This piece joins a camera mast to its vertical guides and its lifting nut. Take the middle of the guide-block pattern as datum, x across and y up.

Behind it are four guide blocks at x ±67, y ±75 mm, each with four M4 threads, 5 mm deep, in a 26 mm square. In front, two steel posts 40 mm square stand at x ±67 and must lie flat against it. Each has 9 mm cross-holes at y ±75, for screws from the front. Behind, a nut block, 56 mm wide and 30 mm high, has two M6 threads at x ±18, y 94. The lifting screw runs 32 mm behind your rear face and has to be greased from the front.

Lifting force peaks at 900 N. A push at the mast's top gives 224 N m, fore or aft. 50 a year.

Posts and guide blocks lie opposite each other, so the load passes straight through a flat plate. I choose 12 mm 6061, 174 × 220 mm, which covers the posts' outer edges and the blocks' screws.

The sixteen M4 block screws lie under the posts. Their heads therefore sit in counterbores 4.5 mm deep, which leaves 7.5 mm of plate under each head. M4 × 12 screws then reach 4.5 mm into the 5 mm threads.

The posts are held by four M8 threads cut in the plate. The push puts 224/0.15/2, about 750 N, on each screw of the loaded pair, which is little for M8 with 10 mm of thread in aluminium. Two plain 6.6 mm holes take the nut block's screws.

A window of 60 × 130 mm gives access to the lifting screw and saves 0.25 kg. Above it, 55 mm of plate carries the nut block. The outline is laser-cut, and the holes are drilled and tapped in a jig.

The part in OpenSCAD (millimetres):

```openscad
// Carriage.

$fn = 96;

// clearance holes
CLEAR_M4 = 4.5;
CLEAR_M6 = 6.6;
POST_X = 67;
LIFT = [-160, 240];  // the mast's travel, down and up from the height drawn
CARRIAGE_W = 174;
CARRIAGE_H = 220;
CARRIAGE_T = 12;
CARRIAGE_Z = 616;
BLOCK_SPAN = 150;
CARRIAGE_WINDOW = [60, 130];
CARRIAGE_WINDOW_Y = -10;
MAST_BOLTS_Z = [541, 691];
BLOCK_SINK = 4.5;
NUT_BLOCK = [56, 60, 30];
NUT_BLOCK_SCREWS = 36;
NUT_FLANGE = [52, 10];
BLOCK_SINK_D = 8;
THRUST_Z = 497;
HOUSING_H = 20;
BUFFER_T = 8;
PROFILE_RAIL_BX = 26;  // carriage holes' pitch along the rail
PROFILE_RAIL_BY = 26;  // carriage holes' pitch across
NUT_Z = THRUST_Z + HOUSING_H + BUFFER_T - LIFT[0];
NUT_BLOCK_Z = NUT_Z + NUT_FLANGE[1];
eps = 0.01;

function grid(dx, dy) = [for (i = [-1, 1], j = [-1, 1]) [i * dx / 2, j * dy / 2]];

BLOCK_SCREWS = [for (a = grid(2 * POST_X, BLOCK_SPAN), b = grid(PROFILE_RAIL_BY, PROFILE_RAIL_BX)) a + b];
CARRIAGE_TAPS = [for (side = [1, -1], z = MAST_BOLTS_Z) [side * POST_X, z - CARRIAGE_Z]];
CARRIAGE_NUT_HOLES = [for (side = [1, -1]) [side * NUT_BLOCK_SCREWS / 2, NUT_BLOCK_Z + NUT_BLOCK[2] / 2 - CARRIAGE_Z]];

module rounded_rectangle(size, r) {
    offset(r = r)
        square([size[0] - 2 * r, size[1] - 2 * r], center = true);
}

module hole(d) {
    translate([0, 0, -eps])
        cylinder(d = d, h = CARRIAGE_T + 2 * eps);
}

module plate() {
    difference() {
        linear_extrude(height = CARRIAGE_T)
            difference() {
                rounded_rectangle([CARRIAGE_W, CARRIAGE_H], 6);
                translate([0, CARRIAGE_WINDOW_Y])
                    rounded_rectangle(CARRIAGE_WINDOW, 10);
            }
        for (p = BLOCK_SCREWS)
            translate(p) {
                hole(CLEAR_M4);
                translate([0, 0, CARRIAGE_T - BLOCK_SINK])
                    cylinder(d = BLOCK_SINK_D, h = BLOCK_SINK + eps);
            }
        for (p = CARRIAGE_TAPS)
            translate(p)
                hole(8);  // M8
        for (p = CARRIAGE_NUT_HOLES)
            translate(p)
                hole(CLEAR_M6);
    }
}

plate();
```
